A compound gear turns freely on a fixed 1.6 mm hardened pin and forms the link between the first two stages of a servo's train. Heights are from its underside.

- Input: a 10-tooth brass pinion, module 0.25, 20°, shift +0.4, 8.75 mm away, reaching up to 1.1 mm. Reduction 6:1.
- Output: a 50-tooth steel wheel, module 0.3, 20°, shift -0.2, 9.2 mm away, face from 1.4 to 2.6 mm. Reduction 50:11.
- Another gear on the same pin runs on its top face, at 3.0 mm.
- Torque on the output side: up to 86 mN·m at stall. Speed up to 2,750 rpm.
- Both sets of teeth must run true to the bore.
- Grease; -10 to 50 °C; 100,000 a year.

The output teeth carry 86 mN·m / 1.65 mm = 52 N on 1.2 mm of face. With a form factor of about 3 that is 430 MPa, so the gear is hardened 420 stainless steel.

The wheel's 60 teeth are too fine for the shop's hobs, and a hob cutting the pinion would run into the wheel anyway. Metal injection moulding makes both in one piece, and the volume pays for the mould. The steel that forms the wheel's teeth also cores the bore, so they run true to each other. A broach then sizes the bore to 1.615 mm.

The wheel is 1.0 mm thick, which leaves 0.4 mm to the next wheel. The 11-tooth pinion fills the remaining 2.0 mm. Its +0.35 shift limits undercut and leaves 0.57 mm of steel between tooth root and bore. The wheel's teeth are thinned by 0.05 mm, as backlash for moulded teeth.

The part in CadQuery (millimetres):

```python
"""First gear. Wheel and pinion in one piece."""

import math
import cadquery as cq

STAGES = [
    (0.25, 10, 60, 0.4, -0.4, 0, 0.05),
    (0.3, 11, 50, 0.35, -0.2, 0.01, 0.03),
    (0.4, 11, 35, 0.3, -0.3, 0.01, 0.03),
    (0.5, 11, 33, 0.3, -0.3, 0.01, 0.01),
]
PRESSURE_ANGLE, ROOT_ROUND = 20, 0.2  # the round's height is in modules
PINIONS = [dict(module=m, teeth=z, shift=x, backlash=j) for m, z, _, x, _, j, _ in STAGES]
WHEELS = [dict(module=m, teeth=z, shift=x, backlash=j) for m, _, z, _, x, _, j in STAGES]
GEAR_BORE = 1.615
FIRST_WHEEL_H = 1
FIRST_PINION_H = 2


def tip_d(gear):
    return gear["module"] * (gear["teeth"] + 2 + 2 * gear["shift"])


def polar(radius, angle):
    return radius * math.cos(angle), radius * math.sin(angle)


def involute_teeth(z, gear, half_pitch=False):
    """A spur gear's outline, with a tooth on +x, or a gap."""
    module, teeth, angle = gear["module"], gear["teeth"], math.radians(PRESSURE_ANGLE)
    pitch_r, tip_r = module * teeth / 2, tip_d(gear) / 2
    base_r, root_r = pitch_r * math.cos(angle), tip_r - 2.25 * module
    thickness = module * (math.pi / 2 + 2 * gear["shift"] * math.tan(angle)) - gear["backlash"]

    def half(radius):
        local = math.acos(min(base_r / radius, 1))
        return thickness / (2 * pitch_r) + math.tan(angle) - angle - math.tan(local) + local

    foot_r = root_r + ROOT_ROUND * module
    radii = [foot_r + (tip_r - foot_r) * k / 5 for k in range(6)]
    step = 2 * math.pi / teeth
    outline = cq.Workplane("XY", origin=(0, 0, z)).moveTo(*polar(foot_r, half_pitch / 2 * step - half(foot_r)))
    for a in ((k + half_pitch / 2) * step for k in range(teeth)):
        outline = (
            outline.spline([polar(r, a - half(r)) for r in radii[1:]], includeCurrent=True)
            .threePointArc(polar(tip_r, a), polar(tip_r, a + half(tip_r)))
            .spline([polar(r, a + half(r)) for r in radii[-2::-1]], includeCurrent=True)
            .threePointArc(polar(root_r, a + step / 2), polar(foot_r, a + step - half(foot_r)))
        )
    return outline.close()


wheel = involute_teeth(0, WHEELS[0], half_pitch=True).extrude(FIRST_WHEEL_H)
pinion = involute_teeth(FIRST_WHEEL_H, PINIONS[1]).extrude(FIRST_PINION_H)
bore = cq.Workplane("XY").circle(GEAR_BORE / 2).extrude(FIRST_WHEEL_H + FIRST_PINION_H)

result = wheel.union(pinion).cut(bore)
```
